Two of these, joined at the mid-plane, form the skeleton of a tubular door latch, so 400,000 are needed a year. From the lever's axis, with x toward the door's edge, each half bears a cam with a 13.6 mm journal and a wing of 15 mm radius up to 4.15 mm off the plane, and passes 7 mm posts at x = ±19. It guides a puller 4 mm thick, whose arms run 3.8 to 8.8 mm off the centreline, carry pegs for the cams at x = 9.8, 9.8 mm off the centreline and up to 4 mm off the plane, and push sideways with 1 kN at worst; seats a 6.6 mm spring at x = 27; guides an 18 mm bolt whose rear end, at x = 49, must stop after 12.7 mm; and fits a 20.4 mm case bore from x = 26 to 57, fixed by tongues at x = 43.2, while passing a 25.4 mm hole and staying within 7 mm of the plane round the axis.

So many guides and seats in one piece call for a casting. I use zinc, with a yellow trivalent passivation, and make both halves alike so that one die serves.

A flat cheek, 2 mm thick from 4.3 to 6.3 mm off the plane, carries the cam in a 13.9 mm hole and lets its wing swing underneath. Holes of 7.3 mm pass the posts. Two bosses meet the other half's and take rivets with sunk heads, so little stands above the cheek.

Toward the edge the cheek becomes half a sleeve, bored 18.3 mm for the bolt. That leaves a wall of about 1 mm inside the case. A rib in the sleeve centres the spring and ends at x = 36.3, where the bolt stops.

Beside the pegs, thicker guides reach 12.3 mm radius, pass the door's hole and back the puller's arms against the side push. The price is a stepped parting with steep shut-offs in the die.

The part in FreeCAD (millimetres):

```python
"""Frame half."""

from math import radians, tan
import FreeCAD as App
import Part
from FreeCAD import Vector

BACKSET = 60
PLAY = 0.15
DRAFT = 1
POST_X = 19
POST_D = 7
FACE_W = 25
FACE_T = 1
BACK_T = 1.2
CASE_R = 11
CASE_T = 0.8
CASE_Z = -34
STAKE_Z = -16.8
STAKE_W = 2.4
BOLT_R = 9
THROW = 11.5
WELL_DEPTH = 0.8
BOLT_Z = -11
OVERTRAVEL = 1.2
CHEEK_Z, CHEEK_T, CHEEK_HALF, SEAT_X, WALL_T, GUIDE_X, TAIL_R = 4.3, 2, 9.5, 27, 3, 16.5, 12.3
RIVET_AT, RIVET_D, GRIP = (-12.5, 5.7), 2.5, 10
SLIDE_T = 4
SLIDE_HALF = 8.8
SLIDE_SLOT = 3.8
SLOT_END = 49.5
JOURNAL_R = 6.8
CASE_FRONT = -FACE_T - BACK_T - WELL_DEPTH
BOLT_SPRING = (0.6, 6.6, 11, 31, SLOT_END - SEAT_X)


def slope(height, angle=DRAFT):
    return height * tan(radians(angle))


def pin(r, z0, z1, taper=0):
    """A round boss or core from z0 to z1, narrowing by the draft angle."""
    height = abs(z1 - z0)
    direction = Vector(0, 0, 1 if z1 > z0 else -1)
    return Part.makeCone(r, r - slope(height, taper), height, Vector(0, 0, z0), direction)


def block(length, width, x, y, z0, z1, taper=DRAFT):
    """A block centred on x, y, from z0 to z1, narrowing by the draft angle."""
    height = abs(z1 - z0)
    a, b, s = length / 2, width / 2, slope(height, taper)
    wedge = Part.makeWedge(-a, 0, -b, s - b, s - a, a, height, b, b - s, a - s)
    turn = App.Rotation(Vector(1, 0, 0), 90 if z1 > z0 else -90)
    wedge.Placement = App.Placement(Vector(x, y, z0), turn)
    return wedge


def profile(points, half_width):
    """An x, z outline extruded to both sides of the middle plane."""
    corners = [Vector(x, -half_width, z) for x, z in points]
    face = Part.Face(Part.makePolygon(corners + corners[:1]))
    return face.extrude(Vector(0, 2 * half_width, 0))


def bar(r):
    """A round bar along the x axis."""
    return Part.makeCylinder(r, BACKSET, Vector(BACKSET, 0, 0), Vector(-1, 0, 0))


POSTS = [(POST_X, 0), (-POST_X, 0)]
RIVETS = [(RIVET_AT[0], k * RIVET_AT[1]) for k in (1, -1)]
CHEEK_END = -POST_X - 6

front, case, wall, outer = BACKSET + CASE_FRONT, BACKSET + CASE_Z, SEAT_X - WALL_T, CHEEK_Z + CHEEK_T

# they back the puller's arms next to the pegs, and pass the edge bore
guides = profile([
    (GUIDE_X + slope(CHEEK_Z), 0),
    (case - PLAY, 0),
    (case - PLAY - slope(outer), outer),
    (GUIDE_X, outer),
    (GUIDE_X, CHEEK_Z),
], TAIL_R + 1)
guides = guides.common(bar(TAIL_R))
guides = guides.cut(block(SEAT_X, POST_D + 2, SEAT_X / 2, 0, 0, CHEEK_Z))

half = profile([
    (wall + slope(CHEEK_Z), 0),
    (front, 0),
    (front - slope(CASE_R), CASE_R),
    (wall + slope(CASE_R - CHEEK_Z), CASE_R),
    (wall, CHEEK_Z),
], CASE_R)
half = half.common(bar(CASE_R - CASE_T - 0.03))
bolt_room = block(BACKSET - SEAT_X, FACE_W, (SEAT_X + BACKSET) / 2, 0, 0, CASE_R, 2 * DRAFT)
bolt_room = bolt_room.common(bar(BOLT_R + PLAY))
half = half.cut(bolt_room)

# guides the spring and stops the bolt
rib_start, rib_end = wall + 1, BACKSET + BOLT_Z - THROW - OVERTRAVEL
rib = block(
    rib_end - rib_start, CHEEK_T,
    (rib_start + rib_end) / 2, 0,
    BOLT_R + 0.5, BOLT_SPRING[1] / 2 + 0.3,
)
cheek = Part.makeBox(
    GUIDE_X + 1 - CHEEK_END, 2 * CHEEK_HALF, CHEEK_T,
    Vector(CHEEK_END, -CHEEK_HALF, CHEEK_Z),
)
end_edges = [
    e for e in cheek.Edges
    if e.BoundBox.XMax < CHEEK_END + 0.1 and e.BoundBox.ZLength > CHEEK_T / 2
]
cheek = cheek.makeFillet(6, end_edges)
half = half.fuse(rib).fuse(guides).fuse(cheek)

for x, y in RIVETS:
    at = Vector(x, y, 0)
    half = half.fuse(pin(RIVET_D + 0.5, CHEEK_Z, 0, DRAFT).translated(at))
    half = half.cut(pin(RIVET_D / 2 + 0.15, 0, outer, DRAFT).translated(at))
    # the sunk heads stay within 7 mm of the plane
    half = half.cut(pin(RIVET_D, outer, GRIP / 2, 3 * DRAFT).translated(at))

for x, y in POSTS:
    half = half.cut(Part.makeCylinder(POST_D / 2 + PLAY, CASE_R, Vector(x, y, 0)))
half = half.cut(Part.makeCylinder(JOURNAL_R + PLAY, CASE_R))

# ways for the puller's arms
way_y = (SLIDE_HALF + SLIDE_SLOT) / 2
way_l, way_w = SEAT_X - GUIDE_X + 2, SLIDE_HALF - SLIDE_SLOT + 2 * PLAY
for y in (way_y, -way_y):
    corner = Vector((GUIDE_X + SEAT_X - way_l) / 2, y - way_w / 2, 0)
    half = half.cut(Part.makeBox(way_l, way_w, SLIDE_T / 2 + PLAY, corner))

# windows for the case's tongues
for y in (6.3, -6.3):
    half = half.cut(block(STAKE_W + 0.5, 4.6, BACKSET + STAKE_Z, y, CASE_R, 0))

result = half.removeSplitter()
Part.show(result)
```
